Each of the three high-voltage bushings on an outdoor 10 kV transformer needs a conductor that carries 115 A, and 2.2 kA for 2 s in a fault, from the leads in the oil up through the porcelain; that makes 600 a year. Measured up from the seat of the lead lugs, a collar of 12.1 bore surrounds it from 0 to 10 mm, a rubber seal of 11 bore grips it from 253 to 261, and a cap spans 261 to 277, topped by an M12 nut, two 2.5 washers, the customer's M12 cable lug and two more nuts, each nut 10.8 high. Below the seat hang two lugs, each 2.6 thick, and an M12 nut that is 13.3 high with its washer; the cable may pull sideways with 500 N, 15 above the cap, and no oil may creep past the seal.

The customer's lug and the standard nuts fix the size at M12, so I take drawn brass rod of 12 and only thread its ends. Brass cuts clean threads and conducts well enough: 115 A over the 76 mm2 at the thread root is 1.5 A/mm2. The cable's pull bends that root with 500 x 15 = 7,500 N mm, or about 80 MPa on 94 mm3, which hard-drawn brass bears.

The rod is 341.5 long. It reaches 22 below the lug seat, where lugs and nut need 18.5, and 319.5 above it, which leaves 5.1 for the customer's lug and the thread's end.

The upper thread is 52 long and stops inside the cap, 6.5 above its underside. The seal therefore grips plain rod; on a thread, oil would climb the groove. The lower thread is 20 long and ends 2 short of the collar. Chamfers of 1.3 at both ends start the nuts.

The part in FreeCAD (millimetres):

```python
"""HV stem. A rod with a thread at each end. z = 0 is its lower end, 22 below the seat of the lead lugs."""

import FreeCAD as App
import Part
from FreeCAD import Vector

PITCH = {5: 0.8, 6: 1, 8: 1.25, 10: 1.5, 12: 1.75, 16: 2, 20: 2.5}
GASKET_GAP = 2.5
RIM_Z = 1665
COVER_T = 12
STOP_H = 8
ROOF_Z = RIM_Z + STOP_H
COVER_Z = ROOF_Z + COVER_T
CUSHION_T = 2
HV_STEM = 12
HV_TAIL_L = 85
HV_TIP_Z = 1910
BUSHING_Z = COVER_Z + GASKET_GAP
HV_COLLAR_T = 10
HV_STUB = 22
HV_LUG_Z = BUSHING_Z - HV_TAIL_L - CUSHION_T - HV_COLLAR_T
HV_STEM_L = HV_TIP_Z - HV_LUG_Z + HV_STUB


def lead_in(pitch):
    """The chamfer at a thread's start, which goes below its root."""
    return round(0.75 * pitch, 1)


part = Part.makeCylinder(HV_STEM / 2, HV_STEM_L)
rims = [e for e in part.Edges if isinstance(e.Curve, Part.Circle)]
part = part.makeChamfer(lead_in(PITCH[HV_STEM]), rims)

result = part
Part.show(result)
```
